A post must stand beside a table, clear of the machine on it, yet be carried by the table alone. This part reaches from the table's top out to the post.

- The post is 80 mm square. Its near face is 228 mm outside the table's edge, and its lower end is level with the table's surface.
- Three angle brackets hold the part to the table, one on each flank and one on its inner end. Each has four 9 mm holes, at 20 and 60 mm above the table and 40 mm apart. The flank brackets are centred 272 mm from the post's face.
- A bracket to the post sits on top, joint plates for a diagonal brace on both flanks, and a handle on one. Their places are adjusted on site.
- The post and its load weigh about 15 kg.
- 20 a year.

Adjustable fixings on top and on both flanks call for slots, so this is a length of slotted 80 x 80 profile in 6063, sawn to length. Its slots are 40 mm apart, 20 and 60 mm above the table, where the brackets have their holes.

It is 384 mm long: 228 mm out to the post and 156 mm on the table. The flank brackets then hold it 44 mm in from the table's edge, and the end bracket closes the joint at the tail, where the overhang tries to lift it.

A slot nut can't hold in an end face. There I tap the profile's four cores M8, at the corners of a 40 mm square, to match the end bracket.

The post's axis is 268 mm outside the edge, so 15 kg bend the foot with 39 N m. On a section modulus of about 40,000 mm³ that is 1 N/mm².

The model, in CadQuery:

```python
"""Column foot, drawn on end: z runs from the post's face at 0 to the inner end, and y is up. The origin is in the middle of the section, 40 mm above the table."""

import math
import cadquery as cq

PITCH = {3: 0.5, 4: 0.7, 5: 0.8, 6: 1, 8: 1.25, 10: 1.5, 16: 2}
PROFILE, SLOT_AT, SLOT_W, SLOT_LIP, SLOT_DEEP = 80, 20, 8, 4.5, 12.2  # slot 8, series 40
HALF = PROFILE / 2
FOOT_L = 384


def shifted(points, a, b=0):
    return [(p + a, q + b) for p, q in points]


def mirrored(half):
    return [*half, *((-x, y) for x, y in reversed(half))]


def around(points):
    return [(x * c - y * s, x * s + y * c) for c, s in ((1, 0), (0, 1), (-1, 0), (0, -1)) for x, y in points]


def tapped(body, points, m, engaged):
    """Tapped holes with run-out beyond a screw that goes in so far."""
    return body.faces(">Z").workplane().pushPoints(points).hole(m, math.ceil(engaged + 3.2 * PITCH[m]))


def slotted_profile(length):
    """Outline and voids of the slotted profile."""
    slot = mirrored([(-SLOT_W / 2, 0), (-SLOT_W / 2, SLOT_LIP), (-10, SLOT_LIP), (-10, 7), (-5, SLOT_DEEP)])
    side = [(1 - HALF, 1 - HALF), (3.5 - HALF, -HALF), *shifted(slot, -SLOT_AT, -HALF), *shifted(slot, SLOT_AT, -HALF), (HALF - 3.5, -HALF)]
    core = mirrored([(-14, -17), (-14, -24), (-6.5, -31.5), (-6.5, -36)])
    return (
        cq.Workplane("XY")
        .polyline(around(side)).close()
        .polyline(around(core)).close()
        .pushPoints(around([(-34.25, -34.25)])).rect(3.5, 3.5)
        .pushPoints(around([(-SLOT_AT, -SLOT_AT)])).polygon(8, 2 * 3.6)
        .extrude(length)
    )


foot = slotted_profile(FOOT_L)
foot = tapped(foot, around([(SLOT_AT, SLOT_AT)]), 8, 14)

result = foot
```
